- Turns the angle sensor of a robot knee by a 3 mm round belt.
- The knee turns 120°. Its own pulley carries the belt's centre at 35 mm radius and has a rim of 35.5 mm radius. The two axes are 53.6 mm apart.
- The sensor is a potentiometer with about 300° of travel.
- Datum: the back of the sensor's panel. Its nut reaches 5.5 mm, the belt must run at 12 mm, and the 6 mm shaft ends at 20 mm.
- The shaft has a flat, 1.5 mm from its axis, between 10 and 20 mm.
- Only belt tension and the sensor's friction load it.
- 2 a year.

The sensor's travel sets the size. With the belt's centre at 16 mm radius, 120° of knee becomes 120 x 35 / 16 = 263° at the sensor, which uses most of its track and leaves some at each end. At 12.5 mm it would be 336°, past the stops. The 33 mm rim still clears the knee's by 1.6 mm.

The groove is 3.5 mm wide with a round bottom, and the belt's centre lies 0.5 mm inside the rim, so the belt can't easily climb out.

The rim is 6 mm wide and ends 3.5 mm above the nut. The hub, 16 mm across and 7 mm long, points away from the panel. That puts its M3 set screw at 18 mm, on the shaft's flat. I turn the pulley from aluminium bar, which holds a small thread well, and ream the bore to 6 mm.

CAD program (CadQuery, mm):

```python
"""Knee pot pulley.

The belt runs at z = 0, which lies 12 mm from the panel's back; +z points toward the panel, so the hub is at -z.
"""

import cadquery as cq

LEAD_IN = 0.5
BELT_D, GROOVE_D, RIM_W, HUB_L = 3, 3.5, 6, 7
POT_SHAFT = 6
KNEE_POT_BELT_R = 16

SET_SCREW_Z = -RIM_W / 2 - 3

radius = KNEE_POT_BELT_R
bore = POT_SHAFT
hub_d = round(bore) + 10

# A round-bottomed groove in which a cord's middle lies at `radius`.
belt_groove = (
    cq.Workplane("XZ")
    .pushPoints([(radius - BELT_D / 2 + 5, 0)])
    .slot2D(10, GROOVE_D)
    .revolve(360, (0, 0, 0), (0, 1, 0))
)

set_screw = (
    cq.Workplane("XZ", origin=(0, hub_d / 2, SET_SCREW_Z))
    .circle(3 / 2)
    .extrude(hub_d / 2)
)

result = (
    cq.Workplane("XY", origin=(0, 0, -RIM_W / 2))
    .circle(radius + 0.5)
    .extrude(RIM_W)
    .faces("<Z")
    .workplane()
    .circle(hub_d / 2)
    .extrude(HUB_L)
    .cut(belt_groove)
    # Bored hole with its lead-in.
    .faces(">Z")
    .workplane(origin=(0, 0, RIM_W / 2))
    .cskHole(bore, bore + 2 * LEAD_IN, 90)
    .cut(set_screw)
)
```
